This part closes the gearbox of a small robot wheel drive and faces the chassis bracket. Datum: output axis x = 0, parting plane z = 0, mm; the cover lies at positive z.
- Base pegs, 2.0 at the foot and 4.5 high, at (8.5, ±8.7) and (−24, ±9.3). The front pair must hold the nose shut.
- Screws 1.8 × 14, heads 3.4 × 1.5, at (−23.1, ±5.8); they need 5 mm in the base.
- Output shaft 5.5 across; its gear is 17.24 across up to z 8.65, its shoulder ends at z 8.85. A second gear, loose on the shaft, is 18.75 across up to z 1.5.
- Gear pin, 2 across, at x −11.25, ends at z 10.5 and needs side support; the gear on it ends at z 8.75.
- Bracket: hole for a 4 mm stud, 2 high, at x −11.25; 9 mm hole round the shaft; M3 bolts at (−20.7, ±8.75); M2.5 at x 13.8.
- Motor 20.1 round, 15.1 across flats, front face x −25.8, boss 6.15.
- Strap eye, 5.4 wide, pulls rearward at x −31.3.

The gears reach z 8.85, so I set the inner floor at 9.0 and the outer face at 10.2, with a 1.2 mm ABS wall. It is injection moulded with a straight pull.

The pin ends 0.3 mm beyond that face. The stud the bracket wants stands in the same place, so the pin's 2.04 mm seat runs up inside it to z 11.0. The cover slips over the pin and steadies it.

A 1.2 mm wall is a short bearing. A ring 0.5 mm high round the shaft makes it 1.7 mm, of which the 0.3 mm lead-in leaves 1.4 mm to carry the shaft, and the ring fits within the bracket's 9 mm hole.

The front pegs are pressed into hexagons 1.93 mm across flats and need no screws. The rear sockets are round, 2.05 mm, because the screws beside them do the holding. The screw heads sit 1.8 mm deep, below the bracket's plane, which leaves 5.6 mm of screw in the base.

A half collar with two ribs takes the motor, and a hook takes the strap.

CAD program (CadQuery, mm):

```python
"""Cover shell."""

from math import cos, radians, sqrt, tan
import cadquery as cq

HEIGHT = 22.5
BLOCK_L = 37
NOSE_X = 11.2
REAR_X = NOSE_X - BLOCK_L
BASE_DEPTH, COVER_DEPTH = 8.6, 10.2
WALL, ROOT_R = 1.2, 0.4  # wall, and radius of inside corners
COVER_FLOOR_Z = COVER_DEPTH - WALL
DRAFT, BORE_DRAFT, JOURNAL_DRAFT, SHUT_OFF = 1, 0.6, 0.5, 3.5
NOSE_R, REAR_R, EDGE_R = 4, 0.6, 0.3
LEAD_IN = 0.3
COLLAR_L, COLLAR_R = 11.5, 11.2
COLLAR_FLAT = BASE_DEPTH
COLLAR_X = REAR_X - COLLAR_L
SEAT_PLAY, PILOT_PLAY = 0.2, 0.1  # round the can and the front boss of the FA-130 motor frame
SEAT_RIB_PITCH, SEAT_RIB_R, SEAT_RIB_RAMP = 10.6, 0.8, 2  # two ribs in each half of the seat bear on the can's flats
TAB_L, TAB_W, TAB_T, TAB_R, TAB_BLEND_R = 5, 5, 2.6, 0.6, 0.5
TAB_HOLE_D, TAB_HOLE_X = 2.8, NOSE_X + 2.6
MOUNT_X, MOUNT_PITCH, MOUNT_D = -20.7, 17.5, 3.1  # two M3 bolts, the TT motor bracket's pattern
MOUNT_BOSS_D = 5
SCREW_X, SCREW_PITCH = -23.1, 11.6
SCREW_BOSS_D = 3.8
CLEAR_D = 2.2
SEAT_D, SEAT_DEPTH, SEAT_WALL = 3.7, 1.8, 0.9  # for the screw heads
NOSE_PEG, REAR_PEG = (8.5, 8.7), (-24, 9.3)
NOSE_SOCKET_AF, REAR_SOCKET_D = 1.93, 2.05  # the nose pegs are pressed into hexagons and hold that end shut; the rear ones, by the screws, only locate
NOSE_PEG_BOSS_D, REAR_PEG_BOSS_D = 4, 5
STUD_D, STUD_H, STUD_R = 4, 2, 0.8
RING_D, RING_H = 7.2, 0.5
HOOK_X, HOOK_W, HOOK_H, HOOK_R = -31.3, 5, 3.3, 0.9  # HOOK_X is the face that the strap pulls on
HOOK_STEM, HOOK_LIP, HOOK_LIP_T, HOOK_LIP_R = 1.4, 1.1, 1.1, 0.4
WINDOW_L, WINDOW_W = 1.7, 5.6
MOUNTS = [(MOUNT_X, s * MOUNT_PITCH / 2) for s in (1, -1)]
SCREWS = [(SCREW_X, s * SCREW_PITCH / 2) for s in (1, -1)]
NOSE_PEGS = [(NOSE_PEG[0], s * NOSE_PEG[1]) for s in (1, -1)]
REAR_PEGS = [(REAR_PEG[0], s * REAR_PEG[1]) for s in (1, -1)]
CENTRES = 11.25
PIN_X = -CENTRES
PIN_L = 18
PIN_Z = -7.5
PIN_END_PLAY = 0.5
COVER_PIN_SEAT_D = 2.04
RUNNING_PLAY = 0.12
PIN_STACK_PLAY = 0.15
THRUST_GAP = 0.05  # between two faces of a stack as drawn
PIN_BOSS_D, PIN_BOSS_Z = 4.2, -4.85
A_Z = (PIN_BOSS_Z + THRUST_GAP, 3)  # hub end, pinion end
C_Z = (A_Z[1] + THRUST_GAP, 4.95, 8.75)  # wheel faces, pinion end
COVER_BOSS_Z = C_Z[2] + PIN_STACK_PLAY - 2 * THRUST_GAP
SHAFT_D = 5.4
FLAT_L = 7.9
SHAFT_L = 37.5
MOTOR_D, MOTOR_FLATS = 20.1, 15.1  # the FA-130 frame, as is the front boss
FRONT_BOSS_D = 6.15
ORIGIN = [(0, 0)]


def post(d, z0, z1, draft=DRAFT, places=ORIGIN):
    """A boss or core pin at each place, d across at z0, that narrows toward z1."""
    length = abs(z1 - z0)
    root, way = cq.Vector(0, 0, z0), cq.Vector(0, 0, z1 - z0)
    if draft:
        solid = cq.Solid.makeCone(d / 2, d / 2 - length * tan(radians(draft)), length, root, way)
    else:
        solid = cq.Solid.makeCylinder(d / 2, length, root, way)
    copies = [solid.moved(cq.Location(cq.Vector(x, y, 0))) for x, y in places]
    return cq.Workplane(obj=cq.Compound.makeCompound(copies))


def lead_in(d, z, places=ORIGIN):
    """The chamfer at the mouth of a bore that runs up from z."""
    return post(d + 2 * LEAD_IN, z, z + 1.5 * LEAD_IN, 45, places)


def press_socket(af, depth, draft, places):
    """A six-sided socket for a round peg, with its lead-in. The flats crush into the corners, so it grips over a wider range of sizes than a round one and spares the boss."""
    socket = cq.Workplane().pushPoints(places).polygon(6, af / cos(radians(30))).extrude(depth, taper=draft)
    return socket.union(lead_in(af + LEAD_IN / 2, 0, places))


def shaft_d(from_tip):
    """The output shaft's diameter, which grows with its draft from each tip to the wheel."""
    return SHAFT_D + 2 * (from_tip - FLAT_L / 2) * tan(radians(JOURNAL_DRAFT))


def journal_bore(z0, z1):
    """A running bore for the output shaft; z0 is its end toward the wheel, which has the lead-in."""
    d = shaft_d(SHAFT_L / 2 - z0) + RUNNING_PLAY
    return post(d, z0, z1, JOURNAL_DRAFT).union(lead_in(d, z0))


def double_d(x, d, flats):
    w, h = sqrt(d**2 - flats**2) / 2, flats / 2
    return (
        cq.Workplane("YZ", origin=(x, 0, 0))
        .moveTo(-w, -h)
        .lineTo(w, -h)
        .threePointArc((d / 2, 0), (w, h))
        .lineTo(-w, h)
        .threePointArc((-d / 2, 0), (-w, -h))
        .close()
    )


def block(height, inset=0):
    outline = (
        cq.Sketch()
        .push([(NOSE_X - BLOCK_L / 2, 0)])
        .rect(BLOCK_L - 2 * inset, HEIGHT - 2 * inset)
        .reset()
        .vertices(">X")
        .fillet(NOSE_R - inset)
        .reset()
        .vertices("<X")
        .fillet(REAR_R)
        .reset()
    )
    return cq.Workplane().placeSketch(outline).extrude(height, taper=DRAFT)


def collar_prism(d, flats, x0, x1, draft0=0, draft1=0):
    """Half of a double-D prism along X, above the parting plane, with draft on its end faces."""
    side = [(x0, 0), (x1, 0), (x1 - d * tan(radians(draft1)), d), (x0 + d * tan(radians(draft0)), d)]
    profile = cq.Workplane("XZ").polyline(side).close().extrude(d, both=True)
    return double_d(x0 - 1, d, flats).extrude(x1 - x0 + 2).intersect(profile)


def hook_window():
    """The window beside a hook and the room under its lip, which one tapered core forms."""
    start = MOTOR_FLATS / 2 - 1
    spread = (COLLAR_FLAT - start) * tan(radians(SHUT_OFF))
    return (
        cq.Workplane(origin=(HOOK_X + WINDOW_L / 2, 0, start))
        .rect(WINDOW_L + 2 * spread, WINDOW_W + 2 * spread)
        .extrude(COLLAR_FLAT + HOOK_H - HOOK_LIP_T - start, taper=SHUT_OFF)
    )


def motor_seat():
    """The room for the motor's can and the pilot for its front boss, each with a lead-in, less the ribs on the flat."""
    d, flats = MOTOR_D + SEAT_PLAY, MOTOR_FLATS + SEAT_PLAY
    rib = (
        cq.Workplane()
        .polyline([
            (COLLAR_X + 1, 0),
            (COLLAR_X + 1, SEAT_RIB_R - SEAT_PLAY),
            (COLLAR_X + 1 + SEAT_RIB_RAMP, SEAT_RIB_R),
            (REAR_X + WALL, SEAT_RIB_R),
            (REAR_X + WALL, 0),
        ])
        .close()
        .revolve(360, (0, 0, 0), (1, 0, 0))
    )
    seat = collar_prism(d, flats, COLLAR_X - 1, REAR_X + 0.1, draft1=BORE_DRAFT)
    for s in (1, -1):
        seat = seat.cut(rib.translate((0, s * SEAT_RIB_PITCH / 2, MOTOR_FLATS / 2 + SEAT_RIB_R)))
    flare = 2 * LEAD_IN
    mouth = cq.Solid.makeLoft(
        [double_d(COLLAR_X, d + flare, flats + flare).val(), double_d(COLLAR_X + flare, d, flats).val()], True
    )
    pilot_d = FRONT_BOSS_D + PILOT_PLAY
    pilot = cq.Workplane("YZ", origin=(REAR_X, 0, 0)).circle(pilot_d / 2).extrude(2 * WALL, both=True)
    pilot_mouth = lead_in(pilot_d + LEAD_IN / 2, 0).rotate((0, 0, 0), (0, 1, 0), 90).translate((REAR_X, 0, 0))
    return seat.union(cq.Workplane(obj=mouth)).union(pilot).union(pilot_mouth)


face = COVER_DEPTH
hook = (
    cq.Workplane(origin=(HOOK_X + (HOOK_LIP - HOOK_STEM) / 2, 0, COLLAR_FLAT + HOOK_H / 2))
    .box(HOOK_STEM + HOOK_LIP, HOOK_W, HOOK_H)
    .edges("(>Z or |Z) and (not >X)")
    .fillet(HOOK_R)
    .edges(">Z and >X")
    .fillet(HOOK_LIP_R)
)

# Block
cover = block(face).faces(">Z").edges().fillet(EDGE_R)

# Collar, with draft on its end face
cover = cover.union(
    collar_prism(2 * COLLAR_R, 2 * COLLAR_FLAT, COLLAR_X, REAR_X + WALL - 0.1, draft0=DRAFT)
).union(hook)

# Nose tab
tab = (
    cq.Sketch()
    .push([(NOSE_X + (TAB_L - WALL / 2) / 2, 0)])
    .rect(TAB_L + WALL / 2, TAB_W)
    .reset()
    .vertices(">X")
    .fillet(TAB_R)
    .reset()
)
tab_root = cq.selectors.BoxSelector((NOSE_X - EDGE_R, -TAB_W, EDGE_R), (NOSE_X + EDGE_R, TAB_W, TAB_T))
cover = (
    cover.union(cq.Workplane().placeSketch(tab).extrude(TAB_T / 2, taper=DRAFT))
    .edges(tab_root)
    .fillet(TAB_BLEND_R)
    .cut(post(TAB_HOLE_D, 0, TAB_T, 0, [(TAB_HOLE_X, 0)]))
)

# Gear room, less the bosses in its corners
room = block(COVER_FLOOR_Z, WALL).faces(">Z").edges().fillet(ROOT_R)
for places, d in (
    (MOUNTS, MOUNT_BOSS_D),
    (SCREWS, SCREW_BOSS_D),
    (NOSE_PEGS, NOSE_PEG_BOSS_D),
    (REAR_PEGS, REAR_PEG_BOSS_D),
):
    room = room.cut(post(d, 0, COVER_FLOOR_Z, -BORE_DRAFT, places))
cover = cover.cut(room)

# Motor seat in the collar and the bulkhead
cover = cover.cut(motor_seat()).cut(hook_window())
cover = cover.cut(post(MOUNT_D + 2 * face * tan(radians(BORE_DRAFT)), 0, face, BORE_DRAFT, MOUNTS))

# Short output bearing with its outer ring
cover = cover.union(post(RING_D + RING_H / 2, face, face + RING_H, 15))
cover = cover.cut(journal_bore(COVER_FLOOR_Z, face + RING_H))

# Locating stud, which houses the end of the gear pin
pin = [(PIN_X, 0)]
stud = post(STUD_D, face, face + STUD_H, places=pin).edges(">Z").fillet(STUD_R)
cover = (
    cover.union(stud)
    .union(post(PIN_BOSS_D, COVER_BOSS_Z, COVER_FLOOR_Z, -15, pin))
    .cut(post(COVER_PIN_SEAT_D, COVER_BOSS_Z, PIN_Z + PIN_L + PIN_END_PLAY, 0, pin))
    .cut(lead_in(COVER_PIN_SEAT_D, COVER_BOSS_Z, pin))
)

# Wall round the screw heads' seats
seat_walls = (
    block(face, WALL / 2)
    .intersect(post(SEAT_D + 2 * SEAT_WALL, face - SEAT_DEPTH - SEAT_WALL, COVER_FLOOR_Z, -DRAFT, SCREWS))
    .cut(post(MOUNT_D + WALL / 2, 0, face, 0, MOUNTS))
)
cover = cover.union(seat_walls)

# Peg sockets
cover = (
    cover.cut(press_socket(NOSE_SOCKET_AF, COVER_FLOOR_Z - ROOT_R, BORE_DRAFT, NOSE_PEGS))
    .cut(post(REAR_SOCKET_D, 0, COVER_FLOOR_Z - ROOT_R, BORE_DRAFT, REAR_PEGS))
    .cut(lead_in(REAR_SOCKET_D, 0, REAR_PEGS))
)

# Screw holes and head seats
cover = cover.cut(post(CLEAR_D, 0, face, BORE_DRAFT, SCREWS)).cut(
    post(SEAT_D, face, face - SEAT_DEPTH, places=SCREWS)
)

result = cover
```
